A floor scrubber keeps its dirty water in an inner tank that stands inside the clean-water tank, and this part carries a hose connection across the clean water between them. Measured inward from the outer tank's outer face, the outer wall fills 0 to 7 mm and the inner tank's wall 110 to 116 mm; both are polyethylene, with 63 mm round holes on one axis. A G 1 1/2 elbow with 20 mm of male thread screws in from outside, and in one of the two places a rubber seal 55 mm long, made for a 46 mm bore, is pushed in from the inner end. The joints must stay tight against detergent water and 12 kPa of suction. Each machine has two, so 1,600 are needed a year.

The joint to both tanks has to be permanent and tight, so the sleeve is polyethylene like them and is welded all round in each wall. Standard 63 mm pipe with an 8.6 mm wall fits the holes, and its 45.8 mm bore suits the seal. The pipe only needs sawing, and a thread cut in one end on the lathe.

It is 117 mm long, so its inner end stands 1 mm through the inner wall and gives the weld an edge. The thread is 47.8 mm across its roots and 24 mm long, 4 mm more than the elbow's, which leaves 7.6 mm of wall around it. Its crests are about a third short, because the pipe's bore is 1 mm over the standard core, so it needs thread sealant. The seal fills the last 55 mm of the bore, so 38 mm of plain pipe lies between it and the thread.

The part in build123d (millimetres):

```python
"""Port sleeve."""

import math
from functools import cache
from build123d import *

CUT = Mode.SUBTRACT
Z = Vector(0, 0, 1)
TANK_BACK = 1150
TUB_WALL = 6
TUB_Y = (570, 1040)
PORT_D = 63
PORT_WALL = 8.6
PORT_THREAD = (47.8, 2.309, 24)


def sin(a):
    return math.sin(math.radians(a))


def tan(a):
    return math.tan(math.radians(a))


def trace(corners, closed=True):
    """Lines through (u, v) corners; a third number rounds that corner."""
    edges, n, ends = [], len(corners), []
    for k, c in enumerate(corners):
        p = Vector(c[0], c[1])
        if len(c) > 2 and c[2]:
            a, b = ((Vector(*corners[(k + i) % n][:2]) - p).normalized() for i in (-1, 1))
            half = a.get_angle(b) / 2
            ends.append((p + a * (c[2] / tan(half)), p + (a + b).normalized() * (c[2] / sin(half) - c[2]), p + b * (c[2] / tan(half))))
        else:
            ends.append((p,))
    for k, end in enumerate(ends):
        if len(end) == 3:
            edges.append(Edge.make_three_point_arc(*end))
        if (closed or k < n - 1) and (end[-1] - ends[(k + 1) % n][0]).length > 1e-4:
            edges.append(Edge.make_line(end[-1], ends[(k + 1) % n][0]))
    return Wire(edges)


def outline(corners, plane=Plane.XY):
    """A closed sketch through the corners, facing the way its plane does."""
    turning = sum(a[0] * b[1] - b[0] * a[1] for a, b in zip(corners, [*corners[1:], corners[0]]))
    return plane * Face(trace(list(corners) if turning > 0 else list(corners)[::-1]))


def rod(d, start, way, length, mode=Mode.ADD):
    add(Solid.make_cylinder(d / 2, length, Plane(Vector(start), z_dir=way)), mode=mode)


def spin(section, mode=Mode.ADD):
    """Revolves (r, z) corners about z."""
    revolve(outline(section, Plane.XZ), Axis.Z, mode=mode)


def box_corners(u, v, r):
    return [(u[1], v[0], r), (u[1], v[1], r), (u[0], v[1], r), (u[0], v[0], r)]


PORT_LONG = TANK_BACK - TUB_Y[1] + TUB_WALL + 1


@cache
def make_port_sleeve():  # dirty water crosses the solution tank inside it; its outer end is z = 0
    d, _, deep = PORT_THREAD
    with BuildPart() as sleeve:
        spin(box_corners((PORT_D / 2 - PORT_WALL, PORT_D / 2), (-PORT_LONG, 0), 0))
        rod(d, (0, 0, 0), -Z, deep, CUT)
    return sleeve.part


result = make_port_sleeve()
```
